When a winch rope goes slack, its turns can climb over the drum's flanges and jam the drive below. This part prevents that, and carries a spring leaf that presses on the winding.

Datum: drum axis and the lower deck's upper face; the rope leaves toward 0°.
- Flanges 104 mm across and 3 mm thick; winding from 45 to 141 mm high.
- The rope crosses a 53 mm radius between 55° and 63°, over the winding's whole height.
- Upper deck at 146 mm. Both decks have 4.3 mm holes at radius 56 mm, 210° and 350°, and at x −50.1, y −40.3.
- Leaf: 0.3 mm thick, 92 mm wide, centred 93 mm up. Its root runs from x −45, y −45.8 to x −54.8, y −44.1; it presses with 8 to 19 N.
- Equal drums stand 110 mm away at 98° and 188°, each with the same part.
- Chain drive below 20 mm.
- Wet rope; 40 a year.

Two of these must pass between drums 110 mm apart, which leaves 55 mm of radius each. A ring of 106 mm bore with a 1 mm wall takes 54 mm and stands 1 mm off the flanges, less than the rope's thickness, so no turn slips through.

- The ring starts 40 mm up, below the lower flange, and leaves the chain free. It runs on past the upper flange.
- One window from 48° to 72° lets the rope out; another from 226° to 286° lets the leaf in.
- Three 6 mm posts carry the ring. Their 4 mm pegs enter both decks, so it needs no screws. It is 145 mm high, which leaves 1 mm between the decks and still takes the ring 1 mm past the upper flange. Sintering to ±0.3 % can make it 0.4 mm longer, and 30 K of warmth stretch it 0.3 mm more than the aluminium rods that space the decks, 0.7 mm in all; with only 0.3 mm of play it would be squeezed by 0.4 mm.
- The leaf's root is potted in a 0.8 mm slot, in a thick block tied to the posts by webs.

Thin wall, slanted slot and posts in one piece suit sintered PA12; at 40 a year a mould wouldn't pay.

The part in CadQuery (millimetres):

```python
"""Drum guard."""

import math
import cadquery as cq


def sin(angle):
    return math.sin(math.radians(angle))


def cos(angle):
    return math.cos(math.radians(angle))


LOW_Z = -58
LOW_T = 8
UP_Z = 96
LOW_TOP = LOW_Z + LOW_T
ROPE = 3
DRUM = (62, -47)  # from the robot's middle, along and across the line on which a full drum's rope leaves
DRUM_Z = -5
DRUM_W = 96
DRUM_FLANGE = 104
GUARD_GAP = 1
GUARD_WALL = 1
GUARD_POST_AT = (210, 350)
GUARD_POST = 6
GUARD_PEG = 4
GUARD_RING = 4.5
GUARD_PLAY = 1  # between the decks: sintering and warmth can take 0.7 of it
ROPE_SLOT, LEAF_WINDOW = (48, 72), (226, 286)  # angles about the drum
LEAF_T = 0.3
LEAF_W = 92
LEAF_L = 45
LEAF_ROOT = 10
LEAF_ROOT_BEND = 10
LEAF_SLOT = 0.8
ROPE_Z = DRUM_Z + DRUM_W / 2


def spot(place, x, y):
    return place.toWorldCoords((x, y, 0)).toTuple()[:2]


def on_circle(r, angle):
    return (r * cos(angle), r * sin(angle))


GUARD_R = DRUM_FLANGE / 2 + GUARD_GAP
GUARD_POSTS = [on_circle(GUARD_R + GUARD_POST / 2, angle) for angle in GUARD_POST_AT]
WINDING_R = -DRUM[1] - ROPE / 2
LEAF_SEAT = cq.Plane(
    origin=(-LEAF_L, -WINDING_R - LEAF_T, 0),
    xDir=(cos(-LEAF_ROOT_BEND), sin(-LEAF_ROOT_BEND), 0),
    normal=(0, 0, 1),
)
GUARD_POSTS.append(spot(LEAF_SEAT, -6, 4.5))
ROD_L = UP_Z - LOW_TOP
GUARD_H, PEG_L = ROD_L - GUARD_PLAY, 5


def sector(start, end, r):
    return [(0, 0), *[on_circle(2 * r, angle) for angle in (start, (start + end) / 2, end)]]


def make_drum_guard():
    """A shroud all round, so close to both flanges that no slack turn gets over them."""
    low, high = DRUM_Z - LOW_TOP - 0.5, DRUM_Z + DRUM_W - LOW_TOP + 0.5
    bottom, middle = low - GUARD_RING, ROPE_Z - LOW_TOP
    base = cq.Workplane("XY", origin=(0, 0, bottom))

    guard = base.circle(GUARD_R + GUARD_WALL).extrude(GUARD_H - bottom)
    web = [GUARD_POSTS[0], GUARD_POSTS[2], spot(LEAF_SEAT, -1, 2), (0, 0)]
    for z0, z1 in ((bottom, low), (high, GUARD_H)):  # webs to the leaf's seat
        guard = guard.union(cq.Workplane("XY", origin=(0, 0, z0)).polyline(web).close().extrude(z1 - z0))
    guard = guard.cut(cq.Workplane("XY", origin=(0, 0, bottom)).circle(GUARD_R).extrude(GUARD_H - bottom))

    for window in (ROPE_SLOT, LEAF_WINDOW):
        guard = guard.cut(
            cq.Workplane("XY", origin=(0, 0, low)).polyline(sector(*window, GUARD_R)).close().extrude(high - low)
        )

    seat = (
        cq.Workplane(LEAF_SEAT)
        .workplane(offset=bottom)
        .moveTo(-LEAF_ROOT - 2, -3.2)
        .rect(LEAF_ROOT + 1, 8.2, centered=False)
        .extrude(GUARD_H - bottom)
        .edges("|Z")
        .fillet(1.5)
    )
    guard = guard.union(seat)

    r, peg = GUARD_POST / 2, GUARD_PEG / 2
    profile = [
        (0, -PEG_L),
        (peg - 0.8, -PEG_L),
        (peg, 0.8 - PEG_L),
        (peg, 0),
        (r, 0),
        (r, GUARD_H),
        (peg, GUARD_H),
        (peg, GUARD_H + PEG_L - 0.8),
        (peg - 0.8, GUARD_H + PEG_L),
        (0, GUARD_H + PEG_L),
    ]
    for x, y in GUARD_POSTS:
        post = cq.Workplane("XZ", origin=(x, y, 0)).polyline(profile).close().revolve(360, (0, 0, 0), (0, 1, 0))
        guard = guard.union(post)

    slot = (
        cq.Workplane(LEAF_SEAT)
        .workplane(offset=middle - LEAF_W / 2 - 0.3)
        .moveTo(-LEAF_ROOT - 0.3, 0)
        .rect(LEAF_ROOT + 0.3, LEAF_SLOT, centered=False)
        .extrude(LEAF_W + 0.6)
    )
    return guard.cut(slot)


result = make_drum_guard()
```
